Rotor shaft of a 3000 rpm servo motor. Positions run rearward from the flange face, in mm.
- Output: 38 k6 from -80 to 0, key 10 x 8 x 70 centred at -40, M12 centre thread.
- Front bearing: bore 40, from 9 to 32. It locates the shaft.
- Brake hub: bore 40, from 32 to 99, key 12 x 8 x 45 centred at 68. Hub and bearing ring must be held together endwise.
- Laminated core: bore 52, from 138 to 228, key 8 x 7 x 90. A 9 mm end ring, bore 50, is pressed on at each end.
- Rear bearing: bore 30, from 266 to 282.
- Encoder: 1:10 taper socket, 9.25 at its mouth at 288, drawn in by an M5 screw.
- Loads: 80 Nm peak, 2 kN sideways at -40.
- 4,000 a year.

Everything but the keys slides on from one end or the other, so the diameters fall both ways from the core seat: 52, 50, 48, 40 and 38 to the front; 52, 50, 39, 30 and 28 to the rear. It is turned from C45 bar, the keyways are milled, and the seats are ground between centres, since k6 on 38 mm allows only 0.016.

The 48 mm shoulder at 99 stops the brake hub. The hub backs the bearing's inner ring, and a circlip at 9 closes the stack.

The side load bends the shaft most near the front bearing. The circlip groove, 37.5 mm across, sees 98 Nm, or 19 MPa. The brake keyway's front end sees 109 Nm, or 20 MPa. The 80 Nm peak adds about 8 MPa of shear. C45 bears that even with sharp notches.

Bearing seats are 0.015 mm oversize. The core seat is 0.08 over, so the sheets grip without leaning on their key. The taper socket is 17.5 mm deep, with the M5 thread beyond it.

The model, in CadQuery:

```python
"""Shaft."""

import math
import cadquery as cq

PITCH = {3: 0.5, 4: 0.7, 5: 0.8, 6: 1, 8: 1.25, 10: 1.5, 12: 1.75}
TAP_DRILL = {3: 2.5, 4: 3.3, 5: 4.2, 6: 5, 8: 6.8, 10: 8.5, 12: 10.2}
DRILL_POINT = 140
BEARING_FIT = 0.015
KEY_FIT = 0.02
FRONT_BEARING = (40, 90, 23)
FRONT_BEARING_X = 9
RETAINER_X = FRONT_BEARING_X + FRONT_BEARING[2]
RETAINER_T = 4
RETAINER_PILOT = 2
HUB_FACE = RETAINER_X + RETAINER_PILOT
BRAKE_X = HUB_FACE + RETAINER_T
BRAKE_L = 48
ARMATURE_T = 7
BRAKE_GAP = 0.3
BRAKE_SPRING_T = 0.5
BRAKE_FLANGE_T = 5.2
BRAKE_FLANGE_Z = BRAKE_L + ARMATURE_T + BRAKE_GAP + BRAKE_SPRING_T
BRAKE_END_X = BRAKE_X + BRAKE_FLANGE_Z + BRAKE_FLANGE_T
CLIP_GROOVE_D = 37.5
CLIP_GROOVE_W = 1.85
SHEET_T, SHEETS, CORE_X = 0.5, 180, 138
CORE_L = SHEET_T * SHEETS
CORE_END = CORE_X + CORE_L
ROTOR_SEAT = 52
ROTOR_FIT = 0.08
RING_L = 9
RING_SEAT = 50
RING_FIT = 0.06
END_D, END_L, END_TAP = 38, 80, 28
END_FIT = 0.01  # the middle of k6
KEY, KEY_X, KEY_DEEP = (10, 8, 70), -40, 5
BRAKE_KEY, BRAKE_KEY_X, BRAKE_KEY_DEEP = (12, 8, 45), 68, 5
CORE_KEY, CORE_KEY_X, CORE_KEY_DEEP = (8, 7, 90), CORE_X + CORE_L / 2, 4
REAR_BEARING = (30, 62, 16)
REAR_BEARING_X = 266
FRONT_NECK_D, REAR_NECK_D, TAIL_D, TAIL_X = 48, 39, 28, 288
TAPER_D = 9.25
TAPER_L = 17.5
TAPER_BORE = 7.5
TAPER_TAP = 30


def lean(height, angle):
    return height * math.tan(math.radians(angle))


def turned(points):
    """An outline of (radius, z), revolved about z."""
    return cq.Workplane("XZ").polyline(points).close().revolve(360, (0, 0), (0, 1))


def tube(inner_d, outer_d, z0, z1):
    return turned([(inner_d / 2, z0), (outer_d / 2, z0), (outer_d / 2, z1), (inner_d / 2, z1)])


def peg(d, z0, z1, draft):
    """A round boss or cored hole, d across at z0, that narrows toward z1."""
    return turned([(0, z0), (d / 2, z0), (d / 2 - lean(abs(z1 - z0), draft), z1), (0, z1)])


def drill_tip(d):
    return lean(d / 2, 90 - DRILL_POINT / 2)


def drill_depth(size, thread):
    """Full-diameter depth of the tap drill under a blind thread."""
    return thread + 2 * PITCH[size]


def tapped_hole(size, thread):
    """A blind thread from z = 0 downward."""
    core, deep = TAP_DRILL[size], drill_depth(size, thread)
    return turned([(0, 0), (size / 2, 0), (size / 2, -thread), (core / 2, -thread), (core / 2, -deep), (0, -deep - drill_tip(core))])


END_SEAT_D, FRONT_SEAT_D, REAR_SEAT_D = END_D + END_FIT, FRONT_BEARING[0] + BEARING_FIT, REAR_BEARING[0] + BEARING_FIT
SHAFT_PATH = [
    (END_SEAT_D / 2 - 1, -END_L), (END_SEAT_D / 2, 1 - END_L), (END_SEAT_D / 2, 0),
    (FRONT_SEAT_D / 2 - 0.4, 0), (FRONT_SEAT_D / 2, 1), (FRONT_SEAT_D / 2, BRAKE_END_X),
    (FRONT_NECK_D / 2 - 0.5, BRAKE_END_X), (FRONT_NECK_D / 2, BRAKE_END_X + 0.5), (FRONT_NECK_D / 2, CORE_X - RING_L - 3),
    ((RING_SEAT + RING_FIT) / 2, CORE_X - RING_L - 1), ((RING_SEAT + RING_FIT) / 2, CORE_X),
    ((ROTOR_SEAT + ROTOR_FIT) / 2, CORE_X), ((ROTOR_SEAT + ROTOR_FIT) / 2, CORE_END - 0.3), (ROTOR_SEAT / 2 - 0.2, CORE_END),
    ((RING_SEAT + RING_FIT) / 2, CORE_END), ((RING_SEAT + RING_FIT) / 2, CORE_END + RING_L + 1), (FRONT_NECK_D / 2, CORE_END + RING_L + 3),
    (REAR_NECK_D / 2, CORE_END + RING_L + 8), (REAR_NECK_D / 2, REAR_BEARING_X - 0.8), (REAR_NECK_D / 2 - 0.8, REAR_BEARING_X),
    (REAR_SEAT_D / 2, REAR_BEARING_X), (REAR_SEAT_D / 2, REAR_BEARING_X + REAR_BEARING[2]),
    (TAIL_D / 2, REAR_BEARING_X + REAR_BEARING[2] + 2), (TAIL_D / 2, TAIL_X - 0.5), (TAIL_D / 2 - 0.5, TAIL_X)]
KEYWAYS = [(KEY, KEY_X, END_D / 2 - KEY_DEEP), (BRAKE_KEY, BRAKE_KEY_X, FRONT_BEARING[0] / 2 - BRAKE_KEY_DEEP), (CORE_KEY, CORE_KEY_X, ROTOR_SEAT / 2 - CORE_KEY_DEEP)]
END_SINK_D = 16

shaft = turned([(0, -END_L), *SHAFT_PATH, (0, TAIL_X)])
shaft = shaft.cut(tube(CLIP_GROOVE_D, 50, FRONT_BEARING_X - CLIP_GROOVE_W, FRONT_BEARING_X))

# centre hole DIN 332 DS M12
centre_hole = tapped_hole(12, END_TAP).union(peg(END_SINK_D, 0, -6, 30))
shaft = shaft.cut(centre_hole.rotate((0, 0, 0), (1, 0, 0), 180).translate((0, 0, -END_L)))

# encoder seat, taper 1:10, with its M5 thread
taper = turned([(0, 0), (TAPER_D / 2, 0), (TAPER_BORE / 2, -TAPER_L), (TAPER_BORE / 2, -TAPER_L - 0.5), (0, -TAPER_L - 0.5 - drill_tip(TAPER_BORE))])
shaft = shaft.cut(tapped_hole(5, TAPER_TAP).translate((0, 0, TAIL_X)))
shaft = shaft.cut(taper.translate((0, 0, TAIL_X)))

for (wide, high, long), middle, floor in KEYWAYS:
    top = cq.Plane(origin=(0, floor, middle), xDir=(1, 0, 0), normal=(0, 1, 0))
    shaft = shaft.cut(cq.Workplane(top).slot2D(long, wide - KEY_FIT, 90).extrude(high))

result = shaft
```
